- Tension spring that opens a vacuum breaker and then keeps it open.
- It hooks onto two round seats, each 10 mm across and 5 mm wide between 15 mm rims. One is fixed, the other sits on a lever.
- Distance between seat centres: 187.6 mm open, 218.6 mm closed.
- The lever arm is about 58 mm in both positions. Open, at least 15 N m must remain against the poles' weight and vacuum. Closed, the latches accept at most 38 N m.
- A neighbouring bar leaves a channel of 16 mm radius round the spring's line.
- The stretch happens in about 25 ms, 10,000 times; the breaker may stay closed for months.
- -25 to +40 °C, indoors, 1,500 a year.

The torques translate to at least 260 N open and at most 655 N closed, only 31 mm apart. A soft spring with plenty of preload fits between them.

Wire of 4 mm, coiled 26 mm outside with 30 coils, gives about 8.2 N/mm. Unhung, the coils lie closed: 30 × 4 mm plus two hooks of 22 mm make 164 mm, counted to the middle of the hooks' wire. Hung open it measures 201.6 mm in the same way and pulls 8.2 × 37.6 = 308 N, or 18 N m. Closed it pulls 563 N, or 32 N m. These sums count no initial tension. Closely wound coils often hold 100 N of it, which would make 663 N closed, past the limit. So the spring must be ordered with 50 N at most, which gives up to 613 N, or 36 N m. The 26 mm body leaves more than 2 mm all round in the channel.

Full round hooks, turned up from the end coils, sit between the rims. They are the most stressed place: 613 N at 11 mm bends the wire to about 1,070 MPa, so it must be spring steel and the hooks need smooth bends. Black paint keeps rust off.

The wire stays 4 mm round to its ends, and the spring hung open is 205.6 mm long over the hooks. Cut flat near the middle of its wire, the crown of each hook would keep only 2.1 mm of the 4 mm, just where it hangs on its seat.

CAD program (build123d, mm):

```python
"""Opening spring."""

import math
from build123d import *

def polar(centre, radius, angle):
    return (centre[0] + radius * math.cos(math.radians(angle)), centre[1] + radius * math.sin(math.radians(angle)))


REAR_POST = (137, 270)
OUTPUT = (86, 67)
POLE_ANGLE = 15
OPENING_STUD = polar(OUTPUT, 60, POLE_ANGLE)
OPENING_WIRE = 4
OPENING_D = 26
OPENING_COILS = 30
HOOK_SEAT = 10
OPENING_L = math.dist(OPENING_STUD, REAR_POST) + HOOK_SEAT + OPENING_WIRE


def wire_section(path, d):
    with BuildSketch(Plane(path @ 0, z_dir=path % 0)) as section:
        Circle(d / 2)
    return section.sketch


d = OPENING_WIRE
outside = OPENING_D
coils = OPENING_COILS
length = OPENING_L  # between the middles of the hooks' wire

r = (outside - d) / 2
hooks = (0, -1, r), (1, 1, length - r)
with BuildPart() as spring:
    with BuildLine(Plane.XY.rotated((0, 0, 90))) as path:
        body = Helix((length - 4 * r) / coils, length - 4 * r, r, center=(0, 0, 2 * r))
        for end, way, eye in hooks:
            Spline(body @ end, (0, way * r, eye), tangents=[(body % end) * way, (0, 0, way)])
    line = Wire(path.line.edges())
    sweep(wire_section(line, d), line)
    for end, way, eye in hooks:
        with BuildSketch(Plane((-way * r, 0, eye), x_dir=(way, 0, 0), z_dir=(0, 0, way))):
            Circle(d / 2)
        revolve(axis=Axis((0, 0, eye), (0, 1, 0)), revolution_arc=180)

result = spring.part
```
